The part is the hollow rotor shaft of a robot wrist drive, turning at up to 3730 rpm with 0.6 N m at peak. Along it, from the front end: a retaining ring at 1.5 mm; the gear's wave generator, bore 16 with a flat, to 6.2 mm; a 17 × 23 × 4 bearing from 9.5 mm; a motor magnet ring, bore 26 and 10 long, from 17 mm; a second such bearing from 29 mm; a brake disc, bore 16 with a flat, from 35 to 39 mm; and an encoder ring, bore 14.4, from 39.4 to 42.3 mm. A cable tube of Ø10 passes through and runs in a bush, Ø12 × 6, at the rear end. The joint is geared 100:1, so rotor inertia counts 10 000-fold at the output. 450 a year.

Inertia speaks for aluminium, with about a third of steel's density. Torque hardly matters: 0.6 N m makes about 1.5 MPa at the wave generator's flat. I take 7075-T6, turned from bar, with an Ø11 bore that clears the cable tube.

The thickest place is a collar in the middle that stops the magnet ring, and the diameters step down from it to both ends. Each bearing and ring can so be pushed on from its own side. Both journals are 0.01 mm over 17 mm and ground in one holding, which keeps them in line.

Generator and brake disc each sit on a flat 0.7 mm deep. The disc's seat leaves it free to float along the shaft. The encoder ring gets its own shoulder on a smaller diameter, clear of that disc. At the nose a groove of Ø15.2 takes the retaining ring.

CAD program (CadQuery, mm):

```python
"""Small rotor shaft. Its front end lies at z = 37, and z rises towards the rear end."""

import math
import cadquery as cq

BREAK = 0.3  # chamfer on turned edges
FIT = 0.04  # play of a pilot, off the shaft
GLUE = 0.02  # play of a bonded hub
SNUG = 0.01  # interference of the thin bearings on their journals and in the front seat; the rear seat has as much play
PILOT, FLANGE_PILOT = 3, 1.5  # height of the pilots that centre a gear set, and of the rear flange's
BEARING_W = 4
WASHER_H = 1.5
RING_EDGE, RING_PLAY = 1.5, 0.1  # a retaining ring on the shaft's nose shuts in wave generator and front bearing
MAGNET_OVER = 1  # beyond each face of the stator
FLAT = 0.7  # depth of the driving flats
BRAKE_HUB = 4
BRAKE_FLOAT = 0.4
POST_H = 3
MOTOR_RING_GAP = 2.2

cup0, cup_depth, spline_w = 23, 14, 6.5
tube, bush_l = 10, 6
journal, stack, winding = 17, 8, 4
rotor_bore, groove_d, ring_t = 26, 15.2, 1
brake_h = 9.5

# heights along the joint's axis that follow from its sizes
spline0 = cup0 + cup_depth
spline1 = spline0 + spline_w
groove0 = spline0 + RING_EDGE
groove1 = groove0 + ring_t + RING_PLAY
seat0 = spline1 + PILOT
seat1 = seat0 + BEARING_W
stack0 = seat1 + 0.5 + winding
stack1 = stack0 + stack
flange0 = stack1 + winding + 1
case1 = flange0 + FLANGE_PILOT
brake0 = case1 + 2.5
washer1 = brake0 - 0.5
rear1 = washer1 - WASHER_H
rear0 = rear1 - BEARING_W
brake1 = brake0 + brake_h
board0 = brake1 + POST_H
tube1 = board0 - MOTOR_RING_GAP
hub0 = brake0 + BRAKE_HUB + BRAKE_FLOAT
shaft1 = tube1 - 3
shaft_end = journal - 1
ring_seat = shaft_end - 1.6


def broken(points, size=BREAK):
    """The same corners, with a chamfer on each square outside edge."""
    turn = math.copysign(1, sum(a[0] * b[1] - b[0] * a[1] for a, b in zip(points, points[1:] + points[:1])))
    out = []
    for before, p, after in zip(points[-1:] + points[:-1], points, points[1:] + points[:1]):
        a, b = cq.Vector(*before) - cq.Vector(*p), cq.Vector(*after) - cq.Vector(*p)
        if p[0] > 0 and min(a.Length, b.Length) > 2.5 * size and turn * b.normalized().cross(a.normalized()).z > 0.99:
            out += [(p[0] + size * v.x / v.Length, p[1] + size * v.y / v.Length) for v in (a, b)]
        else:
            out.append(p)
    return out


def rotor_shaft_corners():
    end, journal_r, shoulder, seat = (shaft_end - FIT) / 2, (journal + SNUG) / 2, journal / 2 + 1.1, (rotor_bore - 0.06) / 2
    bore, bush, magnet0, magnet1 = tube / 2 + 0.5, tube / 2 + 1, stack0 - MAGNET_OVER, stack1 + MAGNET_OVER
    nose, ring = (shaft_end - GLUE) / 2, (ring_seat - GLUE) / 2
    return broken([(bore, spline0), (nose, spline0), (nose, seat0 - 0.9), (journal_r, seat0), (journal_r, seat1), (shoulder, seat1), (shoulder, magnet0 - 1.5),
                   (seat + 1.5, magnet0 - 1.5), (seat + 1.5, magnet0), (seat, magnet0), (seat, magnet1), (shoulder, magnet1), (shoulder, rear0),
                   (journal_r, rear0), (journal_r, rear1 + 0.5), (end, rear1 + 0.5), (end, hub0), (ring, hub0), (ring, shaft1), (bush, shaft1),
                   (bush, shaft1 - bush_l), (bore, shaft1 - bush_l)])


# From and to along the shaft: under the wave generator, and under the brake disc.
shaft_flats = [(spline0 - 1, spline1), (brake0, hub0 + 1)]

part = cq.Workplane("XZ").polyline(rotor_shaft_corners()).close().revolve(360, (0, 0, 0), (0, 1, 0))

groove = cq.Workplane("XY", origin=(0, 0, groove0)).circle(journal / 2).circle(groove_d / 2).extrude(groove1 - groove0)
part = part.cut(groove)

for z0, z1 in shaft_flats:
    flat = cq.Workplane("XY", origin=(shaft_end / 2 - FLAT + 1, 0, z0)).box(2, shaft_end, z1 - z0, centered=(True, True, False))
    part = part.cut(flat)

result = part
```
